Design the wearing part between a pool robot's acetal wheel and the fixed ABS stub that carries it. Measured outward from the chassis wall, the stub is 33 mm long and tapers from 22 to 21.4 mm across, with two pegs on the wall, 4 mm thick and 2.6 mm high, 15.5 mm either side of the axis; the wheel's hub reaches from 3.3 to 33 mm, its bore tapers from 27.6 to 27 mm, and a retaining disc stands at 33.4 mm. The wheel turns at 24 rpm in sandy, chlorinated water under up to 160 N, and 80,000 of these parts are needed a year.

Sand will wear whatever slides here, so the wear belongs in a cheap sleeve and not in the chassis. HDPE slides well on acetal and hardly swells in water. The load is small: 160 N on about 27 x 29 mm is 0.2 MPa.

The sleeve follows both tapers, which also lets it leave the mould. Its wall is about 2.5 mm. It has 0.1 mm of radial play on the stub and 0.26 mm in the wheel, enough for fine grit to wash through.

A flange 39 mm across and 3 mm thick lies on the chassis wall. Its two 4.3 mm holes fit over the pegs, so the sleeve cannot turn and wear the stub. The flange covers the pegs' 2.6 mm height and gives the wheel's hub a face to run against, with 0.3 mm of end play there. The far end stops at 33 mm, clear of the disc.

CAD program (CadQuery, mm):

```python
"""Wheel bush. ."""

import cadquery as cq

STUB_R = 11
STUB_END = 33
BUSH_PEG_R = 15.5

bush = (
    cq.Workplane("XZ")
    .polyline([
        (STUB_R + 0.6, 0),
        (19.5, 0),
        (19.5, 3),
        (13.55, 3),
        (13.25, STUB_END - 0.6),
        (12.7, STUB_END),
        (STUB_R - 0.2, STUB_END),
        (STUB_R + 0.1, 0.5),
    ])
    .close()
    .revolve(360, (0, 0, 0), (0, 1, 0))
)

holes = (
    cq.Workplane("XY", origin=(0, 0, -1))
    .pushPoints([(0, BUSH_PEG_R), (0, -BUSH_PEG_R)])
    .circle(4.3 / 2)
    .extrude(4)
)

result = bush.cut(holes)
```
